- Top end of the sprung rod that carries the diamond of a micro hardness tester. A weight shaft lands on it and presses the diamond down with 0.1 to 9.81 N.
- Datum: top of the upper leaf spring, with the rod at rest. Heights count upward.
- The rod's M3 thread stands 5.4 mm out of the leaf. The part holds leaf and rod together.
- A turret disc lies from 5.9 to 13.9 mm, with an 8 mm hole on the axis. Its underside is the rod's upper stop; the rod moves down by up to 2 mm and may not rub.
- A 3 mm steel ball on top takes the landing. Its crown belongs at 37.9 mm; the raised shaft ends at 38.4 mm, and the turret turns beneath it.
- From 34.4 mm up, a fixed flange comes within 6 mm of the axis.
- Mass 4 g at most: the return spring has only 3 gf in hand.
- Kept dry and clean; 400 needed yearly.

Mass decides the material. The part has about 1.37 cm³, which is 3.7 g in aluminium. In steel it would be 10.8 g, and the extra 7 g would overcome the spring's 3 gf, so the rod would hang down. It is turned from bar, then turned round and tapped.

The foot is 11 mm across and 5.9 mm high. It is the rod's nut, it clamps the leaf, and it overlaps the disc's 8 mm hole by 1.5 mm all round, which makes the upper stop. The stem is 6 mm, so it passes the hole with 1 mm all round and stays 3 mm from the fixed flange.

The ball is pressed into a bore 2 mm deep. That is past its middle, so it is gripped at its full diameter, and 1 mm stands out. The shaft touches it at one point, so a shaft slightly off the axis still pushes straight down. The M3 thread is 6.5 mm deep for the rod's 5.4 mm.

The model, in CadQuery:

```python
"""Indenter cap. The rod's nut, whose foot stops under the disc; the weight shaft lands on its ball, which passes on no side force"""

import cadquery as cq

FOCUS_Z = 371.5
PARFOCAL = 45
DISC_Z = FOCUS_Z + PARFOCAL
ROD_FOOT = 378
ROD_D = 3
ROD_NOSE = (8, 8)
LEAVES_Z, LEAF_T = (ROD_FOOT + ROD_NOSE[1], 410.5), 0.1  # the rod hangs on two parallel leaves, together 1.3 gf/mm, and rubs on nothing
CAP_Z = LEAVES_Z[1] + LEAF_T
CAP_TOP = 447.5
CAP_D = 6
CAP_FOOT = 11
CAP_THREAD = 6.5
TOP_BALL = 3
TOP_BALL_SEAT = 2
GRIP = 0.02  # a press fit's interference
METRIC = {2: (0.4, 2.4, 3.8, 1.5), 2.5: (0.45, 2.9, 4.5, 2), 3: (0.5, 3.4, 5.5, 2.5), 4: (0.7, 4.5, 7, 3), 5: (0.8, 5.5, 8.5, 4), 6: (1, 6.6, 10, 5), 8: (1.25, 9, 13, 6), 10: (1.5, 11, 16, 8)}


def tap(body, face, d, depth):
    """A blind thread, with its core hole two and a half pitches deeper."""
    pitch = METRIC[d][0]
    body = body.faces(face).workplane(origin=(0, 0, 0)).hole(d, depth)
    return body.faces(face).workplane(origin=(0, 0, 0)).hole(d - pitch, depth + 2.5 * pitch)


top, stop = CAP_TOP - CAP_Z, DISC_Z - CAP_Z

part = (
    cq.Workplane("XY")
    .circle(CAP_FOOT / 2)
    .extrude(stop)
    .faces(">Z")
    .workplane()
    .circle(CAP_D / 2)
    .extrude(top - stop)
    .faces(">Z")
    .edges()
    .chamfer(0.5)
)
part = tap(part, "<Z", ROD_D, CAP_THREAD)
part = part.faces(">Z").workplane(origin=(0, 0, 0)).hole(TOP_BALL - GRIP, TOP_BALL_SEAT)

result = part
```
